- This plate joins a jib to the spindle that it turns on. Datum: spindle axis; x points along the jib.
- Below: a spindle flange 116 mm across, with a pilot 49.9 mm across and 5 mm high, and eight M10 threads on a 96 mm circle.
- Above: the jib lies flat on the plate. Two upright cheeks, 10 mm thick and 152 mm apart inside, are welded on from x = -135 to 115.
- A stop peg hangs below at (0, 225), held by an M12 bolt. It is pushed along x with 1,560 N, up to 94 mm below the plate.
- A brake caliper rides on two shoulder screws with M8 threads 13 mm long, at (-78, -115) and (-22, -115).
- The jib tilts the plate with 3.0 kN m.
- Indoors; 60 a year.

One flat S355 plate can carry all four neighbours, so I laser-cut it 15 mm thick and add only countersinks and threads. The body is 172 mm wide, flush with the cheeks' outer faces. The eight M10 screws are countersunk from above, because the jib lies on that face. At 3.0 kN m the most loaded one sees 4 x 3,000 / (8 x 0.096) = 15.6 kN.

The peg sits on a wing 50 mm wide. Its push bends the wing in its own plane: 1,560 x 139 / 6,250 = 35 MPa at the cheek. The peg's hanging length twists it as well, with about 52 MPa. Both are low for S355.

A shorter tab on the other side carries the caliper's screws. The plate's 15 mm takes their whole thread. A 50.2 mm centre hole locates on the pilot and lets the air line through.

The part in CadQuery (millimetres):

```python
"""Head plate."""

import cadquery as cq

CLEAR = {4: 4.5, 5: 5.5, 6: 6.6, 8: 9, 10: 11, 12: 13.5, 16: 17.5, 20: 21}
SUNK_D = {8: 17.9, 10: 22.4, 16: 33.6}  # ISO 10642 heads
SPINDLE_PCD = 96
SPINDLE_SCREWS = 8
PILOT_D = 50
PEG_AT = 225
LINK_W = 130
HEAD_T, HEAD_BACK, HEAD_FRONT, CHEEK_T = 15, -135, 115, 10
SHIM_T = 1  # chosen at assembly from 0.5, 1 and 1.5
LINK_OUTSIDE = LINK_W + 2 * CHEEK_T
HEAD_INSIDE = LINK_OUTSIDE + 2 * SHIM_T
HEAD_W = HEAD_INSIDE + 2 * CHEEK_T
WING_W, CALIPER_WING = 50, 130
CALIPER_X = -50
CALIPER_W = 80
CALIPER_BOLT = (28, 115)


plate = (
    cq.Workplane("XY")
    .moveTo((HEAD_BACK + HEAD_FRONT) / 2, 0)
    .rect(HEAD_FRONT - HEAD_BACK, HEAD_W)
    .extrude(HEAD_T)
    .moveTo(0, PEG_AT / 2)
    .rect(WING_W, PEG_AT)
    .extrude(HEAD_T)
    .moveTo(0, PEG_AT)
    .circle(WING_W / 2)
    .extrude(HEAD_T)
    .moveTo(CALIPER_X, -CALIPER_WING / 2)
    .rect(CALIPER_W, CALIPER_WING)
    .extrude(HEAD_T)
)

plate = (
    plate.faces(">Z")
    .workplane(origin=(0, 0, HEAD_T))
    .pushPoints([(0, 0)])
    .hole(PILOT_D + 0.2)
    .pushPoints([(0, PEG_AT)])
    .hole(CLEAR[12])
    .pushPoints([(CALIPER_X + s * CALIPER_BOLT[0], -CALIPER_BOLT[1]) for s in (1, -1)])
    .hole(8)
    .polarArray(SPINDLE_PCD / 2, 0, 360, SPINDLE_SCREWS)
    .cskHole(CLEAR[10], SUNK_D[10], 90)
)

result = plate
```
